- A drone's landing gear and battery rack hang from its body on pillars. This part lies on the body's 3 mm aluminium top skin and spreads the front pillars' screw forces.
- Datum: body centre, x right, y rearward, in mm.
- Eight M5 screws with 10 mm washers come down through it at x = ±32.5 and ±97.5, y = −457 and −417.
- Load: 820 N downward, shared by the eight, when gear, packs and payload are pulled up at 2.2 g.
- Keep clear of the front arms' bolt heads, 8.5 wide, at (±249, −457) and (±214, −396).
- Keep clear of M3 screw heads at (±32, −305), (±117, −340) and (±172, −376), and of a cover whose tip is at (0, −302).
- The skin's front edge is at y = −496.5 on the centre line. Under this part the skin has through holes for the eight screws only.
- Outdoors, wet at times; 30 a year.

Each screw carries only 820 / 8 = 103 N, but on a bare 3 mm skin it would bear only on the ring under a 10 mm washer. One thick plate under all eight lets them share a broad area, so I make it a single piece rather than eight pads.

Phenolic laminate 6 mm thick is light, doesn't corrode against the aluminium and can be drilled and routed from sheet with no tool of its own.

The outline widens forward and narrows rearward. Its sides run beside the front arms and stay at least 17 mm from their bolt heads. The rear edge stops at y = −324, 22 mm short of the cover. The front edge is a shallow hollow curve, about 19 mm behind the skin's edge at the middle.

The screw holes are 5.5 mm, an ordinary clearance for M5. The plate has these eight holes and no others: elsewhere the skin beneath it is solid, so no screw could pass through a further hole, and rain would stand in it.

The model, in FreeCAD:

```python
"""Front end plate."""

import math
import FreeCAD as App
import Part
from FreeCAD import Vector

CLEAR = {3: 3.4, 4: 4.5, 5: 5.5, 6: 6.6, 8: 8.5}
FRONT_PLATE = [(0, -452, 1100), (250, -506, 6), (197, -410, 150), (62, -324, 200)]
END_PLATE_T = 6
GEAR_Y = 437
STRUT_X = 65
FLANGE_HOLES = (65, 40)


def whole(half):
    """A right half of an outline, with its mirror image."""
    return half + [(-p[0], *p[1:]) for p in half[::-1] if p[0]]


def corner(before, at, after, radius):
    """Start, middle and end of the arc that rounds a corner."""
    a, b = (before - at).normalize(), (after - at).normalize()
    half = a.getAngle(b) / 2
    reach = radius / math.tan(half)
    return at + a * reach, at + (a + b).normalize() * (radius / math.sin(half) - radius), at + b * reach


def outline(corners):
    """A flat face through corners (x, y) or (x, y, radius)."""
    points = [Vector(c[0], c[1], 0) for c in corners]
    arcs = [corner(points[k - 1], p, points[(k + 1) % len(points)], c[2]) if len(c) > 2 and c[2] else (p,) for k, (p, c) in enumerate(zip(points, corners))]
    edges = []
    for k, arc in enumerate(arcs):
        if (arc[0] - arcs[k - 1][-1]).Length > 1e-6:
            edges.append(Part.LineSegment(arcs[k - 1][-1], arc[0]).toShape())
        if len(arc) > 1:
            edges.append(Part.Arc(*arc).toShape())
    return Part.Face(Part.Wire(edges))


def grid(size, at=(0, 0)):
    return [(at[0] + i * size[0] / 2, at[1] + j * size[1] / 2) for i in (-1, 1) for j in (-1, 1)]


GEAR_SPOTS = [(i * STRUT_X, j * GEAR_Y) for j in (-1, 1) for i in (1, -1)]
SPACERS = [p for at in GEAR_SPOTS for p in grid(FLANGE_HOLES, at)]


def holes(spots, diameter):
    """Cylinders to cut through the plate at each of the spots."""
    return [Part.makeCylinder(diameter / 2, END_PLATE_T + 2, Vector(x, y, -1)) for x, y in spots]


plate = outline(whole(FRONT_PLATE)).extrude(Vector(0, 0, END_PLATE_T))
plate = plate.cut(holes([p for p in SPACERS if p[1] < 0], CLEAR[5]))

result = plate
Part.show(result)
```
